Eight pistons side by side draw and dispense liquid through an air cushion in a pipetting head, 200 µl each within a 30 mm stroke, and then travel 10 mm further down. Measured from the top of the cylinder block, each runs in a 3.1 mm guide bore 28 deep, whose mouth holds an O-ring of 2.8 x 1.5 in a gland 5.5 across and 1.7 high; the channel is blocked 50.5 below the top. At the top of the stroke the drive's cap presses on the piston from 69 above the block, and a bar below the cap lifts it through a soft ring under a 2.3 mm DIN 6799 clip, whose underside must lie 2.1 below the cap; the force is up to 12.5 N a piston, the air may be damp, and 2,400 are needed a year.

200 µl in 30 mm needs at least 2.91 mm of diameter. At 3 mm the piston gives 7.07 µl per millimetre, or 212 µl, and fits the guide with 0.1 mm of play.

Diameter sets the dose: an error of 0.01 mm changes the volume by 0.7 %. So the piston is turned from stainless 303 bar, which resists damp air, and then ground. The ground surface also spares the O-ring.

The length is 78. At the top of the stroke 9 mm stays in the block, so the seal is never left. After 40 mm of travel the end stops 1.5 mm short of the blocked channel. The lower end tapers to 2.2 mm over 1.5 mm, to enter the O-ring without cutting it.

A groove 0.7 wide, 1.5 below the top, takes the clip. Over the 69 mm between cap and block the rod would buckle only above 1,500 N.

CAD program (CadQuery, mm):

```python
"""Piston, upright, with its lower end at z = 0.

PISTON_Z gives its two ends at the top of the stroke, measured from the underside of the cylinder block, whose top is at 66.
"""

import cadquery as cq

PISTON_D = 3
PISTON_Z = (57, 135)
PISTON_HEAD = 1.5
CLIP_GROOVE = 0.7
PISTON_CLIP = (6, 2.3)


def turned(outline):
    """An outline (diameter, z), revolved about z."""
    points = [(d / 2, z) for d, z in outline]
    return cq.Workplane("XZ").polyline(points).close().revolve(360, (0, 0), (0, 1))


def piston_outline():
    length = PISTON_Z[1] - PISTON_Z[0]
    low, high = length - PISTON_HEAD - CLIP_GROOVE, length - PISTON_HEAD
    return [(0, 0), (PISTON_D - 0.8, 0), (PISTON_D, 1.5), (PISTON_D, low), (PISTON_CLIP[1], low), (PISTON_CLIP[1], high), (PISTON_D, high), (PISTON_D, length - 0.3), (PISTON_D - 0.6, length), (0, length)]


piston = turned(piston_outline())

result = piston
```
